- Fixed half of the hinge by which a crawler's tether leaves its body, and by which a stuck machine is pulled out: 4.4 kN, at any angle from straight aft to straight up.
- Datum: hinge centreline on the body's flat rear face; x across, y up, z aft. An 8 mm locating bore, 7.5 deep, lies on the centre.
- Moving half: a tongue 12 thick and 24 high, turning 90° on a 16 mm pin across x at z = 26. The tongue's end stops the swing.
- Pin: head 24 × 3 with a flat 11 from its axis; it must not turn. It is sealed with 1.5 mm O-rings.
- Wires leave the pin toward the body at x = 10.5 in a 6 mm liner. The passage holds 1.5 bar.
- Neighbour on the face: a camera, 15 across, at (−12, 25).
- Sewage; 100 a year.

A slanting pull is the hard case, since it draws the seat off and tips it at once. About 50° up, 4.4 kN acts at its longest lever about the flange's top edge, √(20² + 26²) = 32.8 mm. That is 144 N m. The two lower M4 screws, 35.6 mm from that edge, carry about 2.0 kN each, or 230 MPa. The 7.95 mm pilot centres the seat.

I turn it from 316 bar and mill two cheeks, 12.2 mm apart. Beside the pin each cheek keeps about 75 mm², so a straight pull gives 2,200 / 75 = 29 MPa. The pin's hole is reamed through both cheeks in line.

The flange is 40 across, which just clears the camera, by 0.2 mm. The floor between the cheeks, at z = 13.9, stops the tongue at both ends of its swing. A ledge outside the cheeks, 11.1 from the pin's axis, meets the flat of the pin's head and keeps it from turning.

The wires run through a 6 mm hole inside one cheek. Shallow recesses at the base and round the pin take the O-rings.

The model, in build123d:

```python
"""Tail seat."""

import math
from build123d import *

def corners(x, y):
    return [(x, y), (-x, y), (-x, -y), (x, -y)]


CLEAR = {2: 2.4, 2.5: 2.9, 3: 3.4, 4: 4.5, 5: 5.5, 6: 6.6, 8: 9}
POINT = 140  # angle of the drills
EDGE = 0.3
SEAL_CONE = (1, 2.5)
SLIP = 0.05
RELIEF = 0.04
THIN_W = 2
THIN_DEEP = 1.15
TAIL_FLANGE = (40, 5)
TAIL_PIVOT = 26
TAIL_SCREWS, TAIL_PILOT = corners(5, 15.6), (8, 6)
CLEVIS_W, TONGUE_W, TONGUE_H, CHEEK_GAP, CHEEK_R, CHEEK_LEAD = 32, 12, 24, 0.1, 4, (0.8, 30)  # the last: width and angle of the O-rings' lead-in
CLEVIS_FLOOR, CLEVIS_END = TAIL_PIVOT - TONGUE_H / 2 - CHEEK_GAP, TAIL_PIVOT + TONGUE_H / 2  # the tongue stops on this floor at both ends of its swing
TAIL_WAY, TAIL_WAY_X = 6, 10.5  # the cores' way, and its place in the right cheek
TAIL_PIN_D = 16
TAIL_PIN_FLAT = 11
TAIL_RECESS = (TAIL_PIN_D + 2 * THIN_W, 1.1)
SEAT_RECESS = (10.5, THIN_DEEP)


def stations(steps, start=0):
    """Steps (diameter, length) laid end to end: (diameter, from, to)."""
    out = []
    for d, length in steps:
        out.append((d, start, start + length))
        start += length
    return out


def contour(steps, start=0, edge=EDGE, inside=False, ends=(True, True), cones=()):
    """The line (radius, z) along turned steps, outside or inside, with the outer corners chamfered. cones: the corners (step, 0 or 1) that a seal passes."""
    rows, way, line = stations(steps, start), -1 if inside else 1, []
    for k, (d, z0, z1) in enumerate(rows):
        before = way * (d - rows[k - 1][0]) / 2 if k else 9 * ends[0]
        after = way * (d - rows[k + 1][0]) / 2 if k + 1 < len(rows) else 9 * ends[1]
        for end, rise, z, inward in ((0, before, z0, 1), (1, after, z1, -1)):
            across = along = min(edge, 0.4 * rise, 0.3 * (z1 - z0))
            if (k, end) in cones:
                across, along = (size * min(1, rise / SEAL_CONE[0]) for size in SEAL_CONE)
            line += [(d / 2 - way * across, z), (d / 2, z + inward * along)][::inward] if across > RELIEF else [(d / 2, z)]
    return list(dict.fromkeys(line))


class Round(BasePartObject):
    """A line (radius, z), closed along the axis and turned about it."""

    def __init__(self, line, mode=Mode.ADD):
        line = [(0, line[0][1])] * (line[0][0] > 0) + list(line) + [(0, line[-1][1])] * (line[-1][0] > 0)
        super().__init__(Solid.revolve(Face(Wire.make_polygon([(r, 0, z) for r, z in line])), 360, Axis.Z), mode=mode)


def tip(d):
    return d / 2 / math.tan(math.radians(POINT / 2))


class Drilled(Round):
    """A hole down from its place; a blind one ends in the drill's point."""

    def __init__(self, d, depth, blind=False, lead=0):
        mouth = [(d / 2 + lead, 0), (d / 2, -lead)] if lead else [(d / 2, 0)]
        super().__init__([*mouth, (d / 2, -depth)] + [(0, -depth - tip(d))] * blind, Mode.SUBTRACT)


def facing(way, *points):
    """Places whose z points that way: for holes, and for the screws that go into them."""
    across = (0, 1, 0) if way[0] else (1, 0, 0)
    return [Plane(point, across, way).location for point in points]


DOWN = (0, 0, -1)
RIGHT = (1, 0, 0)
LEFT = (-1, 0, 0)
TAIL_SEAT = [(TAIL_PILOT[0] - SLIP, TAIL_PILOT[1]), (TAIL_FLANGE[0], CLEVIS_END)]
TAIL_SEAT_LINE = contour(TAIL_SEAT, -TAIL_PILOT[1], ends=(True, False))

(d, flange), half, (lead, angle) = TAIL_FLANGE, TONGUE_W / 2 + CHEEK_GAP, CHEEK_LEAD
with BuildPart() as seat:
    Round(TAIL_SEAT_LINE)
    with BuildSketch(Plane.YZ) as side:
        Rectangle(TONGUE_H, CLEVIS_END, align=(Align.CENTER, Align.MIN))
        fillet(side.vertices().group_by(Axis.Y)[-1], CHEEK_R)
        with Locations((0, flange)):
            Rectangle(2 * d, d, align=(Align.CENTER, Align.MAX))
    extrude(amount=d, both=True, mode=Mode.INTERSECT)
    with BuildSketch(Plane.XZ):  # the gap between the cheeks, and their outer faces
        Polygon((0, CLEVIS_FLOOR), (half, CLEVIS_FLOOR), (half, CLEVIS_END - lead / math.tan(math.radians(angle))), (half + lead, CLEVIS_END), (0, CLEVIS_END), align=None)
        with Locations((CLEVIS_W / 2, TAIL_PIVOT - TAIL_PIN_FLAT - CHEEK_GAP)):
            Rectangle(d, d, align=Align.MIN)
        mirror(about=Plane.YZ)
    extrude(amount=d, both=True, mode=Mode.SUBTRACT)
    for way, e in ((RIGHT, 1), (LEFT, -1)):
        with Locations(*facing(way, (e * CLEVIS_W / 2, 0, TAIL_PIVOT))):
            Drilled(*TAIL_RECESS)
            Drilled(TAIL_PIN_D, CLEVIS_W / 2)
    with Locations(*facing(DOWN, (TAIL_WAY_X, 0, 0))):
        Drilled(*SEAT_RECESS)
        Drilled(TAIL_WAY, TAIL_PIVOT)
    with Locations((0, 0, flange)), Locations(*TAIL_SCREWS):
        Drilled(CLEAR[4], flange)

result = seat.part
```
